Fibre breaks or loses light if its cable kinks where it leaves a plug. This part guards that spot. In mm: x from the plug's tip, on the cable's axis.

- Plug's rear face at x 67; a neck 3 across to x 68.2.
- A crimped metal ring, 4.16 across from x 68.2 to 72.2, tapering to 3.76 at x 73 and on to x 76. The boot must stay on it without glue.
- Cable: 3 across; smallest allowed bend radius 30, in any direction.
- A flat handle lies 3.25 above the axis and moves lengthwise by 2.3. At x 67.6 to 73.1 its underside is hollowed to a radius of 3.6 about the axis; behind that, a window 13 wide lies open to x 102.1.
- It is threaded on the cable first and pushed home by hand.
- 200,000 a year, 0 to 70 °C.

The boot has to stretch over the ring and bend with the cable, so it is a TPE moulding. It is 36.9 mm long and 6.2 across. Stretched over the ring it swells to about 6.5, which clears the handle's hollow by 0.35 mm. Its rear thins to 4.8 so that stiffness fades toward the free cable.

The bore is 0.4 mm smaller than the ring at its front edge and tapers to the cable's 3 mm at the far end. A lip drops into the neck before the ring and keeps the boot from creeping off. One tapered core forms the bore, and the soft lip strips off it.

Seven pairs of slots, 1 mm wide and 2.9 apart, lie in turn above and below, then at both sides, so it bends every way. Each pair leaves two ribs 1.2 wide. The slots close only at a radius of about 14 to 17 mm, so they don't enforce the 30 mm. That rests on the rubber's stiffness and must be tested.

The part in CadQuery (millimetres):

```python
"""Boot. Straight, as moulded; its tapered bore grips the crimp ring, and its lip drops in before the ring's end."""

import cadquery as cq

length = 67
gap = 0.1
lead_in = 0.3
cable_d = 3
barrel_end = 72.2
spigot_x = 73
spigot_d = 2
anchor_end = 76
yarn_t = 0.1
jacket_t = 0.4
ring_x = 68.2
ring_wall = 0.48
boot_grip = 0.4
boot_x, boot_end, boot_d, slot_x, slot_pitch, slot_w, slots, spine = length + gap, 104, (6.2, 4.8), 84, 2.9, 1, 7, 1.2
OUT = 12
stem = [(ring_x, cable_d / 2), (barrel_end, cable_d / 2), (spigot_x, spigot_d / 2), (anchor_end, spigot_d / 2)]
sheath = [(x, r + (yarn_t if x < spigot_x else jacket_t)) for x, r in stem]
ring = [(x, r + ring_wall) for x, r in sheath]
boot_bore = [(boot_x, cable_d / 2 + lead_in), (boot_x + lead_in, cable_d / 2), (ring_x - gap, cable_d / 2),
             (ring_x - gap, ring[0][1] - boot_grip / 2), (boot_end, cable_d / 2)]

boot = (
    cq.Workplane("XY")
    .polyline(boot_bore + [(boot_end, boot_d[1] / 2 - lead_in), (boot_end - lead_in, boot_d[1] / 2),
                           (slot_x - slot_pitch, boot_d[0] / 2), (boot_x, boot_d[0] / 2)])
    .close()
    .revolve(360, (0, 0, 0), (1, 0, 0))
)

# Slots, in turn above and below, then at both sides
for first, plane in enumerate(("XY", "XZ")):
    cutter = (
        cq.Workplane(plane)
        .workplane(offset=spine / 2)
        .pushPoints([(slot_x + k * slot_pitch, 0) for k in range(first, slots, 2)])
        .rect(slot_w, OUT)
        .extrude(OUT)
    )
    boot = boot.cut(cutter).cut(cutter.mirror(plane))

result = boot
```
